Water must not pass between a signal tower's foot and the machine panel that it is screwed to. Design the seal. Sizes are from the foot's axis.

- The foot has a recess 60 mm across and 1.6 mm deep. Its rim seats on the panel.
- Four sleeves, 7.2 mm across at the panel and 7.3 mm at the recess's floor, stand in the recess on a 46 mm circle. They also seat on the panel.
- The recess's floor is partly cored away. It backs the seal only outside 55 mm diameter, on 11 mm bosses round the sleeves, and on a central boss 17.6 mm across.
- The panel has a 12 mm cable hole on the axis.
- IP65, -20 to +45 °C, water and mild soap.
- It has to stay in the foot until the tower is mounted.
- 20,000 a year.

Since rim and sleeves both seat on the panel, the sheet's thickness alone sets the squeeze. 2 mm in a 1.6 mm recess gives 20%, enough to seal without heavy screws. I use self-adhesive nitrile, which stays put in the foot during transport.

The outline is 59.6 mm, 0.2 mm inside the recess all round, and leaves a pressed land 2.3 mm wide at the edge. The four holes are 7.6 mm, so they drop over the sleeves and still leave 1.7 mm on each boss. The 14 mm bore clears the cable hole by 1 mm all round and keeps 1.8 mm on the central boss.

Between each hole and the outer edge 3 mm of rubber remains, so one steel-rule die can cut everything in a single stroke.

The model, in build123d:

```python
"""Gasket. Drawn free; the machine's panel squeezes it by a fifth, until the foot's rim and sleeves seat."""

from build123d import *

PLAY = 0.1
HOLES = 4
HOLE_START = 45
HOLE_CIRCLE = 46
SLEEVE_D = 7.2
RECESS_R = 30
GASKET_R, GASKET_T, GASKET_BORE, GASKET_HOLE_D = RECESS_R - 2 * PLAY, 2, 14, SLEEVE_D + 4 * PLAY

with BuildPart() as gasket:
    with BuildSketch():
        Circle(GASKET_R)
        Circle(GASKET_BORE / 2, mode=Mode.SUBTRACT)
        with PolarLocations(HOLE_CIRCLE / 2, HOLES, HOLE_START):
            Circle(GASKET_HOLE_D / 2, mode=Mode.SUBTRACT)
    extrude(amount=GASKET_T)

result = gasket.part
```
